This piece leads 40 L/s of fresh water round a right angle, from a monitor's elevation swivel into its nozzle. Take the point where the elevation axis crosses the jet line as origin.

Two flanges are welded to it. The swivel's flange faces it 89 mm from the origin along the elevation axis, the nozzle's flange 166 mm along the jet line. Each has a socket 86.3 mm across and 3.5 mm deep, and a 78 mm bore beyond it. A gauge boss with a 13.8 mm pilot goes on top, square to the bend's plane, 120 mm along the jet line. Seen along the jet, the swivel lies to the right.

The test pressure is 2.4 MPa. Recoil, 3.3 kN at most, acts back along the jet line. The piece is in plain view, outdoors, and gets knocked. 200 a year.

Water, weather and welding point to 304, and one bent pipe has no weld in its flow path between the flanges.

The swivel's socket fixes the bend. The pipe ends 92 mm from the jet line and needs 3 mm of straight end, so the radius is 89 mm, one diameter of the 89 mm pipe. On the outside of such a bend the metal stretches by half, so the wall starts at 7.5 mm; about 5 mm is left there. The bore is 74 mm, and the water runs at 9.3 m/s.

Three millimetres of straight pipe can't be gripped in a bender. The pipe is bent long, then cut square, and each end is milled round to 86 mm over 3 mm to enter its socket.

At the swivel's end recoil bends the pipe with 3.3 kN × 92 mm = 304 N m, or 11 MPa on the milled end. The test adds about 15 MPa of hoop stress. A 14 mm hole takes the gauge boss.

The model, in CadQuery:

```python
"""Outlet elbow. The elevation axis crosses the jet line at the origin, and the top is +y: it comes along +x from the elevation swivel and leaves along +z."""

import cadquery as cq

TUBE_D, TUBE_SOCKET = 89, 3
TUBE_END_D = 86
OUTLET_WALL = 7.5
TILT_Y = -164
OUTLET_R = 89
OUTLET_FLANGE_T = 9
NOZZLE_FLANGE_T = 12
GAUGE_S = 120
BOSS_PILOT = 14
SPIGOT_FLANGE_Z = -66
COLLAR_REAR = 178


def tube_end():
    """What is cut from a tube's end, which lies on z = 0 and faces up."""
    return cq.Workplane("XY").circle((TUBE_D + 1) / 2).circle(TUBE_END_D / 2).extrude(-TUBE_SOCKET)


OUTLET_START = -TILT_Y + SPIGOT_FLANGE_Z - OUTLET_FLANGE_T + TUBE_SOCKET
OUTLET_END = COLLAR_REAR - NOZZLE_FLANGE_T + TUBE_SOCKET

path = (
    cq.Workplane("XZ")
    .moveTo(-OUTLET_START, 0)
    .lineTo(-OUTLET_R, 0)
    .tangentArcPoint((0, OUTLET_R), relative=False)
    .lineTo(0, OUTLET_END)
)
pilot = cq.Workplane("XZ").center(0, GAUGE_S).circle(BOSS_PILOT / 2).extrude(-TUBE_D)

elbow = (
    cq.Workplane("YZ", origin=(-OUTLET_START, 0, 0))
    .circle(TUBE_D / 2)
    .circle(TUBE_D / 2 - OUTLET_WALL)
    .sweep(path)
    .cut(tube_end().rotate((0, 0, 0), (0, 1, 0), -90).translate((-OUTLET_START, 0, 0)))
    .cut(tube_end().translate((0, 0, OUTLET_END)))
    .cut(pilot)
)

result = elbow
```
